- Closes a pocket for circuit boards in a robot's frame, and carries the board with the brake-release buttons.
- Datum: middle of the pocket, seen from outside.
- The pocket's face is about 249 × 135 mm, its opening about 225 × 111.
- M5 threads in the face: (±114, ±58) and (0, ±62).
- The button board hangs behind the cover on six 10 mm posts with M3 threads, at x = −39, 25 and 89, y = −42 and 2.
- Six buttons stand in a row at y = −30, from x = −20 to 70, 18 mm apart. A fingertip presses them through a 2 mm rubber sheet behind the cover.
- That sheet also seals the pocket against dust and oil mist.
- Hands touch the edges.
- Quantity: 300 a year.

This is a flat lid with holes, so it is laser-cut from 2 mm DC01 sheet, with no bends and no tooling but a printing screen. It measures 248 × 136 mm with 16 mm corners, which covers the pocket's face to within a millimetre.

Six 5.5 mm holes take the M5 screws. They are at most about 120 mm apart, so the lid presses on the rubber all round.

The buttons get 15 mm holes, wide enough for a fingertip. At 18 mm spacing that leaves 3 mm bridges, which keep a finger on one button at a time. The rubber runs unbroken behind these holes, so they don't open the pocket.

Each button frees the brake of one axis, and the wrong one can let the arm fall. The six holes look alike, so the axis numbers stand above them, 1 to 6 from left to right, 8 mm high and 2.5 mm clear of the holes. They are screen-printed on the outside in white two-component ink, which stands up to oil. The button board's designer is asked to connect the buttons in the same order.

Six 3.4 mm holes hold the posts, and the board comes off with the lid. The lid is tumbled to take the edges off, then painted and printed.

The model, in FreeCAD:

```python
"""Board cover."""

import FreeCAD as App
import Part
from FreeCAD import Vector


def both_sides(*spots):
    return tuple((x, side * y) for x, y in spots for side in (1, -1))


def shifted(discs, by):
    return tuple((x + by[0], y + by[1], *rest) for x, y, *rest in discs)


BOX_SCREWS = both_sides((114, 58), (0, 62), (-114, 58))
BRAKE_SCREWS = both_sides((64, 22), (0, 22), (-64, 22))
LID, LID_CORNER, LID_T = (248, 136), 16, 2
BRAKE_BUTTONS = tuple((18 * k - 45, -10) for k in range(6))
BRAKE_BOARD_AT = (25, -20)


def pierced(size, corner, thickness, *holes):
    length, width = size
    plate = Part.makeBox(length, width, thickness, Vector(-length / 2, -width / 2, 0))
    upright = [e for e in plate.Edges if e.BoundBox.ZLength > thickness / 2]
    plate = plate.makeFillet(corner, upright)
    drills = [
        Part.makeCylinder(d / 2, thickness + 2, Vector(x, y, -1))
        for spots, d in holes
        for x, y in spots
    ]
    return plate.cut(drills)


# Printed on the top face, which is the outside: axis numbers 1 to 6 from left to right, one above each button's hole, 8 high, their middles at y = -16
result = pierced(LID, LID_CORNER, LID_T, (BOX_SCREWS, 5.5), (shifted(BRAKE_SCREWS, BRAKE_BOARD_AT), 3.4), (shifted(BRAKE_BUTTONS, BRAKE_BOARD_AT), 15))
Part.show(result)
```
